Right-hand edge member of a circuit breaker's rear panel, 300 a year, for indoor switchgear. Dimensions in mm: x right from the panel's middle, y forward from its rear face, z up from the floor.

- Bottom rail at z = 127, top rail at z = 563, both covering y = -39 to 6. The bottom rail ends at x = 341.
- Three non-magnetic ties, y = 0 to 6 and 46 high, end at x = 291, centred on z = 150, 345 and 540.
- On the front, at y = 6, M12 bolts at x = 320 hold a side post (z = 150 and 345) and a lifting lug (z = 540).
- A cable bush of 16 passes through at x = 320, z = 250.
- The pole's insulating rim reaches x = 289.

Racking puts 4 / 2 = 2 kN through the side post, forward or back. Half the 200 kg, 980 N, may hang on the lug. Each terminal beside it carries 4000 A AC.

This member has to take bolts on a flat front, meet the ties edge to edge and stay stiff from front to back. I use rolled S235 angle, 60 x 40 x 6, its legs sawn down to 50 and 35 and its length to 436, to fit between the rails.

The 50 flange fills the width from the ties' ends at x = 291 to the panel's edge at 341, and is as thick as the ties, so the front is flush. The other leg points rearward along the outer edge, away from the pole, and stiffens the flange.

The side post's bolts lie level with two of the ties. The 2 kN therefore passes straight across into them and hardly bends the upright between them. Their holes are 13.5, with 15 from centre to the rear leg. The rolled angle's root has a radius of 6, which leaves 15 - 6 = 9 flat. A 21 lock washer needs 10.5, so it would ride up the radius and tilt. All three M12 holes are therefore spot-faced 24 across from behind, down to the flange's face, before the panel is welded. The cutter passes the rear leg with 15 - 12 = 3 to spare.

Ordinary steel will do, since the non-magnetic ties keep a ring from closing round one terminal. The holes are drilled in a jig, and the angle is zinc plated with the welded panel.

The part in CadQuery (millimetres):

```python
"""Right edge upright. Its origin lies at x = 341, y = 0, z = 345 in the brief's dimensions; the axes point the same way."""

import cadquery as cq

POLE_PITCH = 228
BAY = 113  # from a pole's middle to the back of its ribs
HALF = POLE_PITCH + BAY
FRAME_T = 6
UPRIGHT_W, RIB_H = 50, 35
ROOT_R = 6  # of the rolled angle
SPOT_FACE = 24  # seats a 21 lock washer clear of the root
PANEL_Z, TIE_PITCH, TIE_H = 345, 195, 46
PANEL_H = 2 * TIE_PITCH + TIE_H
TIE_ZS = (PANEL_Z - TIE_PITCH, PANEL_Z, PANEL_Z + TIE_PITCH)
EDGE_BOLT_X = 320
HARNESS_Z = 250
HARNESS_HOLE = 16
CLEAR = {4: 4.5, 5: 5.5, 6: 6.6, 8: 9, 10: 11, 12: 13.5}  # clearance holes

holes = [(EDGE_BOLT_X - HALF, z - PANEL_Z, CLEAR[12]) for z in TIE_ZS] + [(EDGE_BOLT_X - HALF, HARNESS_Z - PANEL_Z, HARNESS_HOLE)]

tip = FRAME_T - RIB_H
section = ((0, FRAME_T), (-UPRIGHT_W, FRAME_T), (-UPRIGHT_W, 0), (-FRAME_T, 0), (-FRAME_T, tip), (0, tip))
angle = cq.Workplane("XY").polyline(section).close().extrude(PANEL_H / 2, both=True)
root = cq.selectors.BoxSelector((-FRAME_T - 1, -1, -PANEL_H), (-FRAME_T + 1, 1, PANEL_H))
angle = angle.edges(root).fillet(ROOT_R)
for z in TIE_ZS:  # spot faces, from behind down to the flange
    angle = angle.cut(cq.Workplane("XZ").center(EDGE_BOLT_X - HALF, z - PANEL_Z).circle(SPOT_FACE / 2).extrude(ROOT_R))
for x, z, d in holes:
    angle = angle.cut(cq.Workplane("XZ").center(x, z).circle(d / 2).extrude(-FRAME_T))

result = angle
```
